Weather seal between the fixed housing of a crane's slew drive and the plate that turns in its mouth.

- Datum: the housing's rim, z = 0, with z pointing inward.
- Housing: 542 bore, 12 deep. The seal must stay put there by its own grip.
- Plate: smooth rim, 508 across, running up to 0.2 mm off centre at a few turns a minute.
- Steel case to be bonded in: angle section of 1 mm sheet, 539 outside, 518 bore, from z = 1 to 10, its flange at the rim side.
- Garter spring: 3 mm thick on a 514.5 diameter, at z = 7.5; snapped in last.
- Water jets, dust, grease, -30 to +60 °C.
- 1,500 a year.

The seal has to grip on the outside and give on the inside. NBR is cured straight onto the steel case in a compression mould: the case keeps the back stiff, and the lip is free rubber.

The back is 542.8 across, 0.4 mm a side over the bore, so it presses in and stays. The lip's edge is 506 across. That is 1 mm of grip a side on the 508 rim, and 0.8 is left where the plate runs 0.2 off centre.

The edge lies at z = 8, and the spring's groove is right behind it at z = 7.5, so the spring presses where the lip touches. The groove is shallow enough to strip off the mould's core.

On the rim side are 36 pockets, 1 mm deep. Pads in the mould leave them, where they hold the case at its height while the rubber flows round it.

CAD program (build123d, mm):

```python
"""Outer seal. Rubber over the case: its back is tight in the housing, and a garter spring holds its lip on the top plate's rim."""

from build123d import *

ORING_CORD = 2
PLATE_D = 508
SEAL_D = 542
SEAL_W = 12
CASE_BORE, CASE_D, CASE_Z, CASE_H, CASE_T, CASE_BEND = 518, 539, 1, 9, 1, 0.8  # the outer seal's steel case
GARTER, GARTER_Z, LIP_GRIP, SEAL_FIT = (514.5, 3), 7.5, 1, 0.4
SEAL_POCKETS, SEAL_POCKET = 36, (7, 9, CASE_Z)  # left by the pads that hold the case in the mould
SEAL_OUTSIDE = [(PLATE_D / 2 - LIP_GRIP, 8), (PLATE_D / 2 + 0.6, 4), (PLATE_D / 2 + 1, 0), (SEAL_D / 2 + SEAL_FIT, 0), (SEAL_D / 2 + SEAL_FIT, SEAL_W - 2)]
SEAL_INSIDE = [(SEAL_D / 2 - 0.5, SEAL_W), (CASE_D / 2 - 2, SEAL_W), (CASE_D / 2 - 2.5, 3), (GARTER[0] / 2 + 0.5, 3), (GARTER[0] / 2 - 0.5, 10.5), (PLATE_D / 2 + 1, 10.5)]
ON_BASE = (Align.CENTER, Align.CENTER, Align.MIN)


def turned(*section):
    """A section of (radius, z) corners, revolved about z."""
    with BuildPart() as part:
        with BuildSketch(Plane.XZ):
            Polygon(*section, align=None)
        revolve()
    return part.part


def make_seal_case():
    """Angle ring that keeps the outer seal round and tight in the housing."""
    r0, r1 = CASE_BORE / 2, CASE_D / 2
    with BuildPart() as case:
        with BuildSketch(Plane.XZ) as section:
            Polygon((r0, 0), (r1, 0), (r1, CASE_H), (r1 - CASE_T, CASE_H), (r1 - CASE_T, CASE_T), (r0, CASE_T), align=None)
            fillet(section.vertices().sort_by_distance((r1, 0))[0], CASE_BEND + CASE_T)
            fillet(section.vertices().sort_by_distance((r1 - CASE_T, CASE_T))[0], CASE_BEND)
        revolve()
    return case.part


def make_round_ring(middle, cord=ORING_CORD):
    """An O-ring or a garter spring, stretched into its groove."""
    with BuildPart() as ring:
        Torus(middle / 2, cord / 2)
    return ring.part


with BuildPart() as seal:
    add(turned(*SEAL_OUTSIDE, *SEAL_INSIDE))
    add(Pos(Z=GARTER_Z) * make_round_ring(*GARTER), mode=Mode.SUBTRACT)
    with PolarLocations((SEAL_D + PLATE_D) / 4 + 1, SEAL_POCKETS):
        Box(*SEAL_POCKET, align=ON_BASE, mode=Mode.SUBTRACT)
    add(Pos(Z=CASE_Z) * make_seal_case(), mode=Mode.SUBTRACT)

result = seal.part
```
